Inside a coating chamber, a loose nut pulls a sensor's 5/16-24 male nut against a tube gland and squeezes a flat metal gasket between them. It rides on a 4.76 tube and must slide over a weld up to 5.2 across, but catch behind the gland's head, which is 6.6 across and 1.7 thick with a sealing bead 0.3 proud. The joint is tested with helium at the gasket, and no gas may stay trapped in the thread. The next nut's axis is 16.4 away, and the port wall limits the piece to 13.5 across corners. It works dry in high vacuum, is baked at 165 °C, and must come undone afterwards. 1,200 a year.

Dry stainless threads gall in vacuum, so the thread is silvered; the body is 316 hexagon bar, turned and tapped. At 11.11 across flats it is 12.8 across corners, within the port's limit.

The back bore of 5.5 clears the weld by 0.15 a side and still overlaps the head by 0.55 all round. That overlap pulls the joint together, through a lip 3.2 thick. Ahead of it the 6.9 bore clears the head by 0.15 a side. The thread is 8 long, with 2.3 of plain bore beneath it for the tap.

With the lip against the head, the bead lies 3.2 + 1.7 + 0.3 = 5.2 from the back face. A 1.6 side hole is centred at 5.8, so it opens right at the gasket. It admits helium and vents the thread.

CAD program (CadQuery, mm):

```python
"""Face seal nut."""

import math

import cadquery as cq

NUT_AF, NUT_L, NUT_COLLAR_D, NUT_COLLAR_L, NUT_ROUND, NUT_BORE = 11.11, 13.5, 10.8, 3.4, 0.7, 5.5
NUT_THREAD_D = 7.94
NUT_CORE = 6.9
NUT_THREAD = 8
NUT_LIP = 3.2
TEST_HOLE_D, TEST_HOLE_Z = 1.6, 5.8
EDGE = 0.3


def section(*corners):
    """Half section through (radius, z) corners, to be revolved about z."""
    return cq.Workplane("XZ").polyline(corners).close()


def nut_outline(af, length, collar_d, collar_l):
    """(radius, z) corners of a nut's round collar and of the chamfers on its hexagon."""
    r = collar_d / 2
    return [(r, 0), (r, collar_l), (af / 2 + 1.1, collar_l + 0.7), (af / 2 + 1.1, length - 0.7), (af / 2 - 0.1, length)]


def union_nut(af, length, collar_d, collar_l, collar_round, bore, core, lip, thread_d, thread_l):
    outline = section((0, 0), *nut_outline(af, length, collar_d, collar_l), (0, length))
    return (
        cq.Workplane("XY")
        .polygon(6, af / math.cos(math.pi / 6))
        .extrude(length)
        .intersect(outline.revolve(360, (0, 0, 0), (0, 1, 0)))
        .faces("<Z").edges().fillet(collar_round)
        .faces(">Z").workplane(origin=(0, 0, length))
        .cboreHole(bore, core, length - lip)
        .faces(">Z").workplane(origin=(0, 0, length))
        .cskHole(thread_d, thread_d + 2 * EDGE, 90, depth=thread_l)
    )


nut = union_nut(NUT_AF, NUT_L, NUT_COLLAR_D, NUT_COLLAR_L, NUT_ROUND, NUT_BORE, NUT_CORE, NUT_LIP, NUT_THREAD_D, NUT_THREAD)

# helium port, over the gasket
port = cq.Workplane("XZ", origin=(0, 0, TEST_HOLE_Z)).circle(TEST_HOLE_D / 2).extrude(-NUT_AF)

result = nut.cut(port)
```
